A black acrylic face, 399.4 × 256 mm, covers a touchscreen and overlaps the panel round it. We need a seal between face and panel that also takes up differences in depth.

With the face's centre as datum, the panel's opening is 366 × 220 mm, and the nominal gap between face and panel is 1.4 mm. In a bay at the opening's lower edge sits a depth camera, 72 × 14 mm, centred 117 mm below the datum and 1.5 mm behind the face. It has two lenses at x = ±25 and an infrared projector at x = 0, each with a 6 mm window. It looks through the face, which passes infrared, and sees 87 × 58 degrees. The projector's light must not reach the lenses inside the gap. The seal is taped to the face and must not show. 100 a year, indoors.

The gap is small and varies, so I use 2 mm foam, squeezed by 30% to 1.4 mm. One laser-cut piece does both jobs.

The rim is 398.4 × 255 mm outside and 5 mm wide. It stays 0.5 mm inside the face's edge, so it doesn't show. Except at the camera's bay it lies wholly on the panel, where the overlap is at least 16 mm.

At the camera the rim widens into a 72 × 14 mm patch, which covers the camera's whole front. Three 10 mm holes leave 2 mm round each 6 mm window. Between the projector's hole and each lens's hole remain 15 mm of black foam, pressed against both camera and face, so light can't pass sideways. Being joined to the rim, the patch needs no placing of its own.

The camera's view sets the size of the holes. From a window's edge it spreads over the 1.5 mm gap by 1.5 × tan 43.5° = 1.4 mm at the sides, and by 1.65 mm in the corners. With 8 mm holes the foam would stand only 1 mm away and could cut into the picture; at 2 mm it stays clear.

The model, in CadQuery:

```python
"""Screen gasket. Foam under the chest face's rim: it takes up the difference in depth between monitor and panel, and parts the chest camera's projector from its lenses."""

import cadquery as cq

SLIP = 0.3  # round what slides into place
CHEST_FACE_H = 256
INNER_W = 400
CHEST_FACE = (INNER_W - 2 * SLIP, CHEST_FACE_H)
GASKET_W = 5
GASKET_T = 2
CHEST_CAMERA = (72, 14, 22.5)
CHEST_CAMERA_S = -117
CHEST_LENSES = [(-25, 0), (0, 0), (25, 0)]
CHEST_LENS_D = 10  # 2 mm round each window, as the view spreads by up to 1.65 mm before it reaches the face


def frame(size, radius, width, thickness):
    """A flat rim of even width inside these sizes."""
    outer = cq.Workplane("XY").rect(*size).extrude(thickness).edges("|Z").fillet(radius)
    inner = (
        cq.Workplane("XY")
        .rect(size[0] - 2 * width, size[1] - 2 * width)
        .extrude(thickness)
        .edges("|Z")
        .fillet(max(radius - width, 1))
    )
    return outer.cut(inner)


camera_pad = (
    cq.Workplane("XY", origin=(0, CHEST_CAMERA_S, 0))
    .rect(*CHEST_CAMERA[:2])
    .pushPoints(CHEST_LENSES)
    .circle(CHEST_LENS_D / 2)
    .extrude(GASKET_T)
)

result = frame([side - 1 for side in CHEST_FACE], 1, GASKET_W, GASKET_T).union(camera_pad)
```
